A guard along the front of a model snow tiller's hood, one on each half, to keep snow off the boom and the tracks. The rotor's axis is the datum.

- The hood is 0.5 mm brass sheet. Its front face slopes at 50° from a bend at (7 ahead, 15 up) down to an edge at (13.7 ahead, 7 up). The guard lies on this face and reaches below the edge.
- Sideways from the machine's middle, it must stay between the tiller's frame, which ends at 66 mm, and the hood's end plate at 176 mm.
- The rotor's tines sweep a radius of 13 mm at 670 rpm.
- Load: thrown snow and the odd knock.
- Painted yellow with the hood; wet snow.
- 20 a year.

Only the hood's short front slope, 10.4 mm long, stands between the tines and the boom. A flat strip laid on it lengthens it without another bend.

The strip is laser-cut from the hood's own sheet, 0.5 mm brass C260, so it solders on and is painted in one go. It is 106 mm long and sits from 68 to 174 mm, 2 mm clear of the frame and of the end plate.

Of its 15 mm height about 9.4 mm overlap the hood, which gives a wide soldered joint, and 5.6 mm hang below the edge. The hanging part stays at least 2.4 mm from the tines.

The two lower corners are cut off at 5 mm, so there is no sharp point to catch a glove or be bent up. The burrs are brushed off, since the strip is too limp to tumble.

CAD program (build123d, mm):

```python
"""Tiller apron.

The origin is not the rotor's axis but the middle of the strip's upper edge, on the hood's front face, 1 mm down the slope from the bend.
y runs up the slope, z away from the hood.
"""

from build123d import *

HOOD_T = 0.5
APRON_X = (68, 174)
APRON_H = 15
APRON_CHAMFER = 5


def polygon(points):
    """A face through the points, looking up whichever way they run."""
    area = sum(a[0] * b[1] - a[1] * b[0] for a, b in zip(points, [*points[1:], points[0]]))
    return Face(Wire.make_polygon(points if area > 0 else points[::-1]))


def pad(face, plane, start, end, mode=Mode.ADD):
    """Extrudes a sketch from start to end along the plane's normal."""
    extrude(plane.offset(start) * face, amount=end - start, dir=plane.z_dir, mode=mode)


def both(points):
    """The points of one side, then their mirror images."""
    return [*points, *((-x, y) for x, y in points[::-1] if x)]


half = (APRON_X[1] - APRON_X[0]) / 2
with BuildPart() as part:
    pad(polygon(both([(half - APRON_CHAMFER, -APRON_H), (half, APRON_CHAMFER - APRON_H), (half, 0)])), Plane.XY, 0, HOOD_T)

result = part.part
```
